- Fills the end of a 44 mm gap between a robot's base deck and the cabinet above it, so nobody sees or reaches the structure behind.
- Positions are from the robot's middle. The visible face is 330 mm out.
- A laser scanner, 52 mm in diameter, hangs in the gap at one corner, centred 242 across and 340 out. It mustn't be touched.
- The side walls' outer faces are at ±215, and they end 328 out.
- Behind stand two blocks, 25.4 mm wide, centred at ±150 across and reaching up to 326.75 out.
- The deck offers M4 threads at ±110 across, 318 out.
- The cabinet is lowered on afterwards and must not rest on this part.
- Carries only knocks. Condensation at 2 to 8 °C. 240 a year, two for each robot.

It is a cover, so thin sheet will do: 1.52 mm DC01, laser cut, bent once and painted white.

The wall is 430 mm wide, flush with the side walls. Its corner then passes the scanner with 2.8 mm to spare. It ends 43.5 mm above the deck, which leaves 0.5 mm under the cabinet.

One flange, 20 mm deep, lies on the deck and takes two M4 screws. It is only 260 mm long, because at full width it would run into the two blocks; as it is, it stops 7 mm short of each. Beyond the flange the wall's lower edge is raised 4 mm above the deck. That keeps it clear of the bend, so the flange can be folded without tearing the sheet at its ends.

Three slots, 5.5 × 10 mm, are cut in the face.

The model, in CadQuery:

```python
"""Waist end. The wall that shows in the scanner gap, with its three slots; z = 0 is the base's deck."""

import cadquery as cq

SKIN = 1.52
CLEAR = {2: 2.4, 2.5: 2.9, 3: 3.4, 4: 4.5, 5: 5.5, 6: 6.6, 8: 9}  # clearance holes, ISO 273
BASE_Z = 216
CABINET_Z = 260
WAIST_X, WAIST_Y, WAIST_SLOTS = 215, 330, (-198, 0, 198)
WAIST_END_SCREWS = (-110, 110)
WAIST_END_FLANGE = 130


def upright(y):
    """The plane square to Y at y; its own axes are X and Z, and it faces -Y."""
    return cq.Workplane("XZ", origin=(0, y, 0))


WAIST_END_SPOTS = [(x, 12 - WAIST_Y) for x in WAIST_END_SCREWS]

strip = (
    cq.Workplane("YZ")
    .moveTo(-WAIST_Y, CABINET_Z - BASE_Z - 0.5)
    .lineTo(-WAIST_Y, 2 * SKIN)
    .tangentArcPoint((2 * SKIN - WAIST_Y, 0), relative=False)
    .lineTo(20 - WAIST_Y, 0)
    .lineTo(20 - WAIST_Y, SKIN)
    .lineTo(2 * SKIN - WAIST_Y, SKIN)
    .tangentArcPoint((SKIN - WAIST_Y, 2 * SKIN), relative=False)
    .lineTo(SKIN - WAIST_Y, CABINET_Z - BASE_Z - 0.5)
    .close()
    .extrude(WAIST_END_FLANGE, both=True)
)

wall = (
    upright(-WAIST_Y)
    .center(0, (CABINET_Z - BASE_Z + 3.5) / 2)
    .rect(2 * WAIST_X, CABINET_Z - BASE_Z - 4.5)
    .extrude(-SKIN)
)
slots = (
    upright(-WAIST_Y)
    .pushPoints([(x, 18) for x in WAIST_SLOTS])
    .rect(5.5, 10)
    .extrude(-SKIN)
    .edges("|Y")
    .fillet(2.5)
)
screws = cq.Workplane("XY").pushPoints(WAIST_END_SPOTS).circle(CLEAR[4] / 2).extrude(SKIN)

result = strip.union(wall).cut(slots).cut(screws)
```
